The cap closes the top of a pipette's ejector sleeve and takes the push that strips the tip. Datum: the sleeve's top rim.

- Sleeve: internal thread M24 x 1, 5.5 mm deep, 27.4 mm outside. Users unscrew the cap by hand.
- Return spring inside the sleeve: 15.6 mm inside, 17.2 mm outside, pressing up at the datum with about 1 to 2 N.
- A housing, up to 12.7 mm across, runs through the middle. Its 14.8 mm step, 13.5 mm below the datum, must catch the cap when the unit is pulled off.
- The push comes from a 2.5 mm rod with 0.3 mm chamfers, centred 9.7 mm from the axis, at 10 mm height. It may meet the cap at any angle of rotation. Up to 45 N.
- Above 4.5 mm a fixed barrel, 15.7 mm across, fills the centre; the handle's neck, 22.5 mm inside, surrounds the cap from 5.5 mm up. Its collar begins at 2.7 mm.
- Autoclaved at 121 °C. 10,000 a year.

The rod can land anywhere round the circle, because the cap stops wherever its thread ends. So the cap carries a full ring up to 10 mm, between 17.2 and 21.6 mm in diameter at its top. It fits between barrel and neck, and the rod's flat end lies on it: at worst, over a flute, 45 N on 2.7 mm² is about 17 MPa, which polypropylene stands for short pushes.

Below the ring a flange 27.4 mm across, 2.1 mm thick, closes flush on the sleeve, under the handle's collar. The M24 thread is 5 mm long. A web 1.6 mm thick reaches in to 13.2 mm. It seats the spring, clears the housing by 0.25 mm, and is narrow enough to land on the 14.8 mm step.

Sixteen shallow flutes round the ring give wet fingers a hold. Medical polypropylene goes through the autoclave, and the mould is parted at the flange, with the thread released by unscrewing.

CAD program (build123d, mm):

```python
"""Ejector cap."""

import math
from build123d import *

CUT = Mode.SUBTRACT
SLEEVE_TOP = 152.5
CAP_FLANGE = 2.1
CAP_TOP, CAP_WEB, CAP_THREAD, CAP_THREAD_L = 162.5, 1.6, 24, 5  # M24 x 1


def cone(start, end, d, draft=0.0):
    """A pin, boss or hole of diameter d at its start, widening toward its end."""
    way = Vector(end) - Vector(start)
    if not draft:
        return Solid.make_cylinder(d / 2, way.length, Plane(start, z_dir=way))
    return Solid.make_cone(d / 2, d / 2 + way.length * math.tan(math.radians(draft)), way.length, Plane(start, z_dir=way))


def turned(origin, points):
    """A round body from (radius, height) corners, whose height origin becomes z = 0; a third number rounds the corner."""
    with BuildPart() as body:
        with BuildSketch(Plane.XZ) as section:
            Polygon(*[(r, z - origin) for r, z, *_ in points], align=None)
            for r, z, radius in (p for p in points if len(p) == 3):
                fillet(section.vertices().sort_by_distance((r, z - origin))[0], radius)
        revolve(axis=Axis.Z)
    return body.part


r, foot, flange = CAP_THREAD / 2, SLEEVE_TOP - CAP_THREAD_L, SLEEVE_TOP + CAP_FLANGE
with BuildPart() as cap:
    add(turned(SLEEVE_TOP, [(10.6, foot), (r - 0.4, foot), (r, foot + 0.4), (r, SLEEVE_TOP), (13.7, SLEEVE_TOP, 0.3), (13.7, flange, 0.3), (10.9, flange), (10.8, CAP_TOP), (8.6, CAP_TOP),
                            (8.5, SLEEVE_TOP + CAP_WEB), (6.65, SLEEVE_TOP + CAP_WEB), (6.6, SLEEVE_TOP), (10.5, SLEEVE_TOP)]))
    with PolarLocations(11.9, 16):  # flutes for the fingers
        add(cone((0, 0, CAP_FLANGE), (0, 0, CAP_TOP - SLEEVE_TOP), 2.8, 0.6), mode=CUT)

result = cap.part
```
